Two levers of a strap cutter turn on this bolt, which carries up to 7 kN in single shear when somebody squeezes the tool on a wire. Counted from the face under its head, it passes a disc spring of 10.2 mm bore that must be held at 1.3 mm height, a moving lever 7 mm thick with a 10 mm bore, and a fixed lever with a 10 mm socket 5 mm deep, whose 3.5 mm floor has an 8.2 mm hole; then come a 3 mm plate and an M8 lock nut, 8 mm high. The nut clamps the floor and the plate with 10 kN but mustn't squeeze the moving lever, and nobody adjusts the joint; the yearly need is 20,000.

The nut must pull against something other than the moving lever, so the bolt has a shoulder that seats on the socket's floor. The journal in front of it is 1.3 + 7 + 5 = 13.3 mm long, which holds the spring at its height. It is ground, together with the shoulder and to within 0.01 mm, at 9.97 mm diameter for 0.03 mm of play.

Shear acts 8.3 mm from the head. With an arm of about 4 mm, 7 kN bends the journal with 7000 x 4 / 97 = 290 MPa. 23MnB4, cold-headed and tempered to class 10.9, yields at about 900 MPa. The thread begins at 15.8 mm, well clear of the shear plane, and the bolt ends at 30 mm, 2.2 mm beyond the nut.

The shoulder bears on a ring of about 19 mm², so 10 kN presses it with some 520 MPa: high, but static. The hexagon head is 13 mm across flats, and the finish is blackened.

CAD program (CadQuery, mm):

```python
"""Pivot bolt."""

from math import cos, radians
import cadquery as cq

BLADE_T = 7
THREAD, PITCH, HEX_AF = 8, 1.25, 13
BORE = 10
PLAY = 0.03
SOCKET = 5  # the journal goes this far into the foot lever, and the nut draws its shoulder on to the floor
SPRING_FREE = 1.55
SPRING_H = SPRING_FREE - 0.25  # as fitted: it presses the blades together
BOLT_L, HEAD_H, BOLT_CORNER, JOURNAL_L = 30, 5.3, 0.2, SPRING_H + BLADE_T + SOCKET
ROLL_D, THREAD_START = THREAD - 0.65 * PITCH, JOURNAL_L + 2 * PITCH


def journal_profile(stock=0):
    """What is ground on the bolt: from the corner under its head, along the journal and down the shoulder."""
    r, end = (BORE - PLAY) / 2 + stock, JOURNAL_L + stock
    return [(r + BOLT_CORNER, 0), (r, BOLT_CORNER), (r, end - BOLT_CORNER), (r - BOLT_CORNER, end),
            (ROLL_D / 2 + BOLT_CORNER, end), (ROLL_D / 2, end + BOLT_CORNER)]


def bolt_profile(shank_d, stock=0):
    """Half section of the bolt, with the head's bearing face at Z = 0."""
    # Chamfered head, journal and neck
    flat, corner = HEX_AF / 2, HEX_AF / 2 / cos(radians(30)) + 0.1
    return [(0, -HEAD_H), (flat - 0.2, -HEAD_H), (corner, 0.7 - HEAD_H), (corner, -0.5), (flat - 0.2, 0), *journal_profile(stock),
            (ROLL_D / 2, THREAD_START), (shank_d / 2, THREAD_START), (shank_d / 2, BOLT_L - 1.1), (3.1, BOLT_L - 0.3), (0, BOLT_L)]


hexagon = cq.Workplane("XY").polygon(6, HEX_AF / cos(radians(30))).extrude(BOLT_L, both=True)

bolt = (
    cq.Workplane("XZ")
    .polyline(bolt_profile(THREAD))
    .close()
    .revolve(360, (0, 0, 0), (0, 1, 0))
    .intersect(hexagon)
)

result = bolt
```
